A first-person-view racer's camera must be tilted to suit the pilot's speed, then stay put. This part carries the camera between two fixed posts.

Given:
- The camera is a 32 mm square board, 1.6 mm thick, with 2.2 mm holes on a 27 mm square. A lens holder 16 mm square stands forward from its middle. M2 screws come from behind.
- The posts are 6 mm square, with inner faces 27 mm apart. An M2.5 screw with a nylon locking patch passes through each from outside, midway between its front and rear faces, on a common pivot axis.
- That axis lies 10.8 mm ahead of the board's front face and 7.4 mm below the lens axis.

Wanted:
- Tilt from level to at least 20° up, set by slackening the two pivot screws.
- No slip or rattle with an 11 g camera, under rotor vibration.
- Threads that stand repeated setting.
- 3,000 a year. Any mould may have two side slides at most.

The cradle is a bar across the foot of the camera's board, with two cheeks reaching forward to the pivot. Glass-filled nylon keeps it stiff under the clamping screws, and brass inserts give threads that last.

Each cheek is 4 mm thick, the length of its M2.5 insert, and its flat outer face lies against the post. Tightening the pivot screw pulls the insert, which is flush with that face, hard against the post, so friction holds the tilt. Two slides form these faces and the pivot holes, which keeps the faces free of draft. Between the cheeks about 19 mm is open, so the 16 mm lens holder passes.

The bar is 3 mm thick, as long as the M2 inserts that take the camera's two lower corner screws. Its ears reach out behind the posts to those corners. At 25° of tilt they still clear the posts by 0.3 mm, and just beyond that they act as a stop.

The part in FreeCAD (millimetres):

```python
"""Camera cradle. A bar across the foot of the camera's board, with two cheeks that reach forward between the posts. Its ears meet the posts just past full tilt.
The origin is the middle of the camera's board, 0.8 mm behind its front face; x runs across, y back along the lens axis, z up."""

import math
import FreeCAD as App
import Part
from FreeCAD import Vector

BOARD_T = 1.6
M2 = 2
M25 = 2.5
INSERT_D = M25 + 1
SMALL_INSERT_D = M2 + 1
INSERT_GRIP = 0.08
BAR = 6  # square bar of the posts
POST_X = 16.5
PIVOT_AT = (-11.6, -7.4)  # (y, z) on the camera
CAMERA_W = 32
CAMERA_HOLES = 27
CHEEK_T, CHEEK_W, CRADLE_T, CRADLE_EAR = 4, 7.2, 3, 5.7  # the M2 inserts are as long as the cradle is thick
SIDES = (1, -1)


def rounded(points):
    """A face through corners (x, y) or (x, y, radius)."""
    path = []
    for before, corner, after in zip(points[-1:] + points[:-1], points, points[1:] + points[:1]):
        at, radius = Vector(corner[0], corner[1], 0), corner[2] if len(corner) > 2 else 0
        back = (Vector(before[0], before[1], 0) - at).normalize()
        ahead = (Vector(after[0], after[1], 0) - at).normalize()
        half = back.getAngle(ahead) / 2
        reach, middle = radius / math.tan(half), (back + ahead).normalize() * (radius / math.sin(half) - radius)
        path.append((at + back * reach, at + middle, at + ahead * reach) if radius else (at,))
    edges = []
    for a, b in zip(path, path[1:] + path[:1]):
        if len(a) == 3:
            edges.append(Part.Arc(*a).toShape())
        edges.append(Part.LineSegment(a[-1], b[0]).toShape())
    return Part.Face(Part.Wire(edges))


def both_sides(half):
    """A whole outline from its +x half."""
    return half + [(-x, *rest) for x, *rest in reversed(half) if x]


CRADLE_FACE = -BOARD_T / 2
CRADLE_HALF = POST_X - BAR / 2
CRADLE_SCREWS = [(s * CAMERA_HOLES / 2, -CAMERA_HOLES / 2) for s in SIDES]

(pivot_y, pivot_z), reach = PIVOT_AT, CHEEK_W / 2

inner, top = CRADLE_HALF - CHEEK_T - 0.5, pivot_z + reach + 0.5
end, over = (CAMERA_HOLES + CRADLE_EAR) / 2, (CRADLE_EAR - CAMERA_HOLES) / 2
outline = rounded(both_sides([(inner, -9.5, 0.5), (inner, top, 0.4), (CRADLE_HALF, top), (CRADLE_HALF, over), (end, over, 2.5), (end, -end, 2.5)]))
cradle = outline.extrude(Vector(0, 0, CRADLE_T))
cradle.Placement = App.Placement(Vector(0, CRADLE_FACE, 0), App.Rotation(Vector(1, 0, 0), 90))
for x, z in CRADLE_SCREWS:
    cradle = cradle.cut(Part.makeCylinder((SMALL_INSERT_D - INSERT_GRIP) / 2, CRADLE_T, Vector(x, CRADLE_FACE, z), Vector(0, -1, 0)))

cheeks = []
for s in SIDES:
    x = s * CRADLE_HALF
    nose = [Vector(x, pivot_y + reach * math.cos(math.radians(a)), pivot_z + reach * math.sin(math.radians(a))) for a in (91, 180, 269)]
    sides = Part.makePolygon([
        nose[-1],
        Vector(x, CRADLE_FACE - 1, pivot_z - reach - 0.17),
        Vector(x, CRADLE_FACE - 1, pivot_z + reach + 0.17),
        nose[0],
    ])
    profile = Part.Face(Part.Wire([Part.Arc(*nose).toShape()] + sides.Edges))
    cheeks.append(profile.extrude(Vector(-s * (CHEEK_T + 0.3), 0, 0)))
cradle = cradle.multiFuse(cheeks).removeSplitter()

# draft between the cheeks
gap, lean = CRADLE_HALF - CHEEK_T, math.tan(math.radians(1))
between = rounded(both_sides([(gap - (y - pivot_y) * lean, y) for y in (CRADLE_FACE - CRADLE_T, pivot_y - CHEEK_W)]))
cradle = cradle.cut(between.extrude(Vector(0, 0, -CAMERA_W)))

pivot = Part.makeCylinder((INSERT_D - INSERT_GRIP) / 2, CAMERA_W, Vector(-CAMERA_W / 2, pivot_y, pivot_z), Vector(1, 0, 0))
cradle = cradle.cut(pivot).removeSplitter()

result = cradle
Part.show(result)
```
